- Clamps the outer ring of a 20 x 32 x 7 ball bearing into a housing, against 74 N of pull along the axis.
- Datum: housing top. The bearing stands 2.5 mm above it.
- The housing has four M3 threads on a 38 mm circle.
- Inside, a rotating shoulder 22.5 mm across rests on the bearing's inner ring, which is 23.8 mm across. Neither may be touched.
- Overhead, a flange turns with its underside 4.5 mm above the housing.
- Around it, a fixed bar leaves a 48 mm circle free.
- Quantity 600 a year, in workshop air at -10 to 80 °C. It comes off whenever seals are changed.

The clamp has to press on the bearing and nowhere else. The ring is therefore made to stand 0.3 mm off the housing: its 2.2 mm deep seat meets the bearing first, and the screws' pull goes into the outer ring.

The lip above the bearing is 1.5 mm thick and open to 28 mm. That reaches only the outer ring and leaves 2.75 mm round the rotating shoulder.

Height is tight under the flange. The ring is 3.7 mm thick and ends 0.5 mm below it, so the four M3 screws are countersunk and sit 0.05 mm under the surface. An outside diameter of 46 mm just takes their heads and keeps 1 mm from the bar.

All faces are round and the load is small, so it is turned from 6061 aluminium, drilled and anodised.

The model, in CadQuery:

```python
"""Retainer ring. Its lip clamps the upper bearing's outer ring.

z = 0 is the ring's underside, 0.3 above the housing top; the lip is at the upper end.
"""

import cadquery as cq

LEAD = 0.3  # lead-in of seats and journals
CLEAR_HOLE = {3: 3.4, 4: 4.3, 5: 5.5}  # clearance holes for M3, M4 and M5 screws
BODY_H = 34.5
UPPER_D = 32
UPPER_W = 7
UPPER_Z = 30
OUTER_SHOULDER_D = 28
RETAINER_GAP = 0.3  # retainer to body, 0.08 at the least: its screws clamp the upper outer ring in its seat
RETAINER_D, RETAINER_TOP = 46, 38.5
RETAINER_PLAY = 0.05  # round the bearing
RETAINER_M, RETAINER_SCREWS, RETAINER_CIRCLE = 3, 4, 38
SINK_D, SINK_BELOW = 6.72, 0.05  # head of an ISO 10642 M3
RETAINER_Z = BODY_H + RETAINER_GAP
RETAINER_H, RETAINER_SEAT = RETAINER_TOP - RETAINER_Z, UPPER_Z + UPPER_W - RETAINER_Z

ring = (
    cq.Workplane("XY")
    .circle(RETAINER_D / 2)
    .extrude(RETAINER_H)
    .faces(">Z")
    .edges()
    .chamfer(LEAD)
    .faces("<Z")
    .workplane()
    .hole(UPPER_D + RETAINER_PLAY, RETAINER_SEAT)
    .faces("<Z")
    .edges(cq.selectors.RadiusNthSelector(0))
    .chamfer(LEAD)
    .faces("<Z")
    .workplane()
    .hole(OUTER_SHOULDER_D)
)

result = (
    ring.faces(">Z")
    .workplane()
    .polarArray(RETAINER_CIRCLE / 2, 180 / RETAINER_SCREWS, 360, RETAINER_SCREWS)
    .cskHole(CLEAR_HOLE[RETAINER_M], SINK_D + 2 * SINK_BELOW, 90)
)
```
